- Covers a white LED in the belly of each rotor pod on a toy quadcopter. It should glow as a whole, with no bright dot.
- Seat: a flat face that slopes 38° from level, its centre 13 mm above the ground.
- Opening: oval, 10 x 9.2 mm seen from straight below, cut vertically through a 1.1 mm ABS wall. The longer axis runs up the slope.
- The LED sits about 8 mm above the seat's centre.
- The lens is fitted from below, straight up, after which nobody needs to remove it.
- It meets grass, dust and the odd scrape in landing.
- Four per aircraft, 400,000 a year.

To spread the light of a single LED I use milky polystyrene, injection moulded. It needs no load-bearing strength, and it bonds well to the ABS pod.

A hollow spigot enters the opening with 0.05 mm to spare all round at the seat and reaches 1.8 mm behind the face. It places the lens while the glue sets. Spigot and cap both stand upright, like the opening, so the lens goes straight up although its seat slopes.

The cap measures 14.4 x 12.8 mm in plan. That gives a glued border about 2 mm wide, which also hides the opening's edge.

Outside, it swells to 2.3 mm in the middle, so a scrape slides off. The inside follows the same curve 1.1 mm below, which keeps the glow even and the moulding free of a thick, slow-cooling centre. The mould parts on the sloping seat and opens vertically, along the spigot. The polystyrene shrinks onto a core about 3 mm long, and would drag along straight sides all the way off. So the spigot, its hollow and the cap's rim have 1° of draft: the spigot and the rim narrow away from the seat, and the hollow widens toward its mouth. At the spigot's end that takes 0.04 mm off the wall outside and as much inside, which leaves 0.87 mm of the 0.95 mm at the seat.

The part in build123d (millimetres):

```python
"""Pod lens."""

import math
from build123d import *

CUT, KEEP = Mode.SUBTRACT, Mode.INTERSECT
THIN, DRAFT = 1.0, 1.0  # wall, and draft in degrees
FLAT_AT, FLAT_ANGLE, POD_LENS, POD_WINDOW = (3.8, 0, 13), 38, (7.2, 6.4), (5, 4.6)  # the slanted face and its lens, in plan


def sin(a):
    return math.sin(math.radians(a))


def cos(a):
    return math.cos(math.radians(a))


def tan(a):
    return math.tan(math.radians(a))


FLAT = Plane(FLAT_AT, x_dir=(cos(FLAT_ANGLE), 0, sin(FLAT_ANGLE)), z_dir=(sin(FLAT_ANGLE), 0, -cos(FLAT_ANGLE)))


def drafted_oval(size, draft):
    """An upright oval that has this size in plan all round the sloping seat, and narrows upward by the draft."""
    with BuildPart() as body:
        for z in (-5, 5):  # above the seat, and parallel to it
            with BuildSketch(Plane(FLAT.origin + Vector(0, 0, z), x_dir=FLAT.x_dir, z_dir=FLAT.z_dir)):
                Ellipse((size[0] - z * tan(draft)) / cos(FLAT_ANGLE), size[1] - z * tan(draft))
        loft(ruled=True)
    return body.part


def lens_dome(inset):
    """A barrel whose axis lies behind the pod's slanted face."""
    across_r, along_r, crown = 13, 27, 2.3
    with BuildPart() as dome:
        with BuildSketch(Plane.XY):
            with BuildLine():
                arc = CenterArc((0, across_r - along_r), along_r - inset, 55, 70)
                Polyline(arc @ 1, ((arc @ 1).X, 0), ((arc @ 0).X, 0), arc @ 0)
            make_face()
        revolve(axis=Axis.X)
    return FLAT.location * Pos(0, 0, crown - across_r) * dome.part


with BuildPart() as cap:
    add(drafted_oval(POD_LENS, -DRAFT))
    split(bisect_by=FLAT)
with BuildPart() as lens:
    add(drafted_oval([r - 0.05 for r in POD_WINDOW], DRAFT))  # spigot
    split(bisect_by=FLAT.offset(-1.8))
    add(cap.part)
    add(lens_dome(0), mode=KEEP)
    with BuildPart(mode=CUT):
        add(drafted_oval([r - THIN for r in POD_WINDOW], -DRAFT))
        add(lens_dome(1.1), mode=KEEP)

result = lens.part
```
